Three universal joints stand on the left foot of a walking exoskeleton: the ankle's own and one under each of two push rods. One piece must tie them to the foot plate.

Datum: the point on the plate's top under the ankle; x forward, y outward, in mm.
- All three yokes stand at height 61.
- Ankle yoke at (0, 0): foot 76 x 40, the long side fore and aft; M5 screws from above at (±19, ±11).
- Rod yokes at (75, 0) and (0, 75): feet 50 x 28, long side fore and aft; each has four M4 threads at ±13.5, ±8 from its centre.
- Foot plate: M6 screws from below at x −40, 0, 44 and 75, y ±7.
- A clip for a sensor lead, M3, on the rear face at height 47.
- Rod forces, push or pull: 4.0 kN in front, 3.4 kN at the side. They act at the joints' centres, 42 above the block's top. The rods stay nearly parallel to the shank, so on the foot they lean by up to 40° fore and aft and 25° sideways.
- The wearer's foot is on the inner side: nothing beyond y −25.
- Five a year.

The three joints must keep their L shape to the rods' accuracy, so one milled block of 7075-T6 carries them all on a single top face.

A bar 44 mm wide runs from 48 behind the ankle to 104 ahead. A 54 mm arm reaches 93 outward to the side rod. The arm is 19 mm thick at its end and deepens towards the bar along a 38 mm radius, as the moment grows. With 3.4 kN straight up at 75 mm its stress stays near 23 MPa. When the rod leans 25° inward, 3.1 kN of that is upright and 1.4 kN sideways, 52 mm above the arm's middle. At 50 mm out, 3.1 kN x 25 mm + 1.4 kN x 52 mm make 150 N m on a section of 54 x 20.3 mm, or about 40 MPa. With the twist from a fore-and-aft lean it stays below 50 MPa, against a yield of over 400 MPa.

The rod yokes have threads, so their M4 screws come from below, through deep counterbores that leave 11 mm under the yoke. The ankle yoke's M5 threads are 14 mm deep. That is why the two pockets in the underside stop 20 mm below the top.

Side pockets, 8 mm deep, thin the front of the bar to a 28 mm web. It still encloses the screw heads.

The model, in FreeCAD:

```python
"""Left ankle base."""

import FreeCAD as App
import Part
from FreeCAD import Vector

ANKLE_CRANK = 75
PITCH = {3: 0.5, 4: 0.7, 5: 0.8, 6: 1, 8: 1.25}
CLEARANCE = {3: 3.4, 4: 4.5, 5: 5.5, 6: 6.6, 8: 9}      # ISO 273, medium
COUNTERBORE = {3: 6.2, 4: 7.6, 5: 9.2, 6: 11, 8: 14.5}
BASE_TOP = 94
ROD_YOKE_HOLES = (27, 16)
LOWER_YOKE_HOLES = (38, 22)
SOLE_T, FOOT_T, SENSOR_T = 3, 9, 12
FOOT_TOP = SOLE_T + 2 * FOOT_T + SENSOR_T
BASE_W, BASE_FRONT, BASE_REAR, BASE_ARM, BASE_ARM_W, BASE_ARM_T = 44, 104, -48, 93, 54, 19
BASE_HOLES = [(x, y) for x in (-40, 0, 44, 75) for y in (-7, 7)]
SENSOR_CLIP_Z = 80
UP, DOWN = Vector(0, 0, 1), Vector(0, 0, -1)


def grid_of(w, h):
    return [(x * w / 2, y * h / 2) for x in (-1, 1) for y in (-1, 1)]


def spots(points, z):
    return [Vector(x, y, z) for x, y in points]


def outline(*corners):
    """A closed figure through (x, y) or, with a rounded square corner, (x, y, radius)."""
    points = [Vector(c[0], c[1], 0) for c in corners]
    ends, arcs = [], []
    for k, (point, corner) in enumerate(zip(points, corners)):
        if len(corner) > 2:
            radius = corner[2]
            back = (points[k - 1] - point).normalize()
            ahead = (points[(k + 1) % len(points)] - point).normalize()
            centre = point + (back + ahead) * radius
            middle = centre - (back + ahead).normalize() * radius
            first, last = point + back * radius, point + ahead * radius
            arcs.append(Part.Arc(first, middle, last).toShape())
            ends.append((first, last))
        else:
            arcs.append(None)
            ends.append((point, point))
    edges = []
    for k, arc in enumerate(arcs):
        edges.append(Part.LineSegment(ends[k - 1][1], ends[k][0]).toShape())
        if arc:
            edges.append(arc)
    return Part.Face(Part.Wire(edges))


def panel(x0, x1, y0, y1, radius):
    return outline((x0, y0, radius), (x1, y0, radius), (x1, y1, radius), (x0, y1, radius))


def slab(figure, start, end, plane=App.Rotation()):
    """Extrudes a figure from start to end along the plane's normal."""
    solid = figure.translated(Vector(0, 0, start)).extrude(Vector(0, 0, end - start))
    return solid.transformed(App.Placement(Vector(0, 0, 0), plane).toMatrix())


SIDE = App.Rotation(Vector(1, 0, 0), 90)       # figures in (x, z), normal -y
END = App.Rotation(Vector(1, 1, 1), 120)       # figures in (y, z), normal +x


def tapped(d, depth, point, out):
    """A blind thread, with three pitches of core hole under it."""
    core = d - PITCH[d]
    thread = Part.makeCylinder(d / 2, depth, point, -out)
    return thread.fuse(Part.makeCylinder(core / 2, 3 * PITCH[d], point - out * depth, -out))


def counterbored(d, sink, grip, point, out):
    """Placed where the head bears."""
    head = Part.makeCylinder(COUNTERBORE[d] / 2, sink, point, out)
    return head.fuse(Part.makeCylinder(CLEARANCE[d] / 2, grip, point, -out))


BASE_H = BASE_TOP - FOOT_TOP
BASE_CLIP_HOLE = Vector(BASE_REAR, 0, SENSOR_CLIP_Z - FOOT_TOP)
BASE_YOKE_SCREWS = spots([(a + x, b + y) for a, b in ((ANKLE_CRANK, 0), (0, ANKLE_CRANK)) for x, y in grid_of(*ROD_YOKE_HOLES)], BASE_H - 11)

half, under = BASE_W / 2, BASE_H - BASE_ARM_T
arm = BASE_ARM_W / 2

# T-shaped plan, its hollow corners rounded as the cutter leaves them
plan = outline((BASE_REAR, -half), (BASE_FRONT, -half), (BASE_FRONT, half), (arm, half, 17),
               (arm, BASE_ARM), (-arm, BASE_ARM), (-arm, half, 17), (BASE_REAR, half))
base = slab(plan, 0, BASE_H)
base = base.cut(slab(outline((half, -1), (half, under, 38), (BASE_ARM + 5, under), (BASE_ARM + 5, -1)), -50, 50, END))

pockets = []
for start in (-half, half - 8):
    pockets.append(slab(panel(48, BASE_FRONT - 5, 5, BASE_H - 5, 5.5), start, start + 8, SIDE))
for start, end in ((-33, -7), (7, 38)):
    pockets.append(slab(panel(start, end, 5 - half, half - 5, 6.5), 0, BASE_H - 20))
base = base.cut(pockets)

holes = [tapped(6, 13, p, DOWN) for p in spots(BASE_HOLES, 0)]
holes += [tapped(5, 14, p, UP) for p in spots(grid_of(*LOWER_YOKE_HOLES), BASE_H)]
holes += [counterbored(4, BASE_H, 11, p, DOWN) for p in BASE_YOKE_SCREWS]
holes.append(tapped(3, 5, BASE_CLIP_HOLE, Vector(-1, 0, 0)))
base = base.cut(holes)

result = base.removeSplitter()
Part.show(result)
```
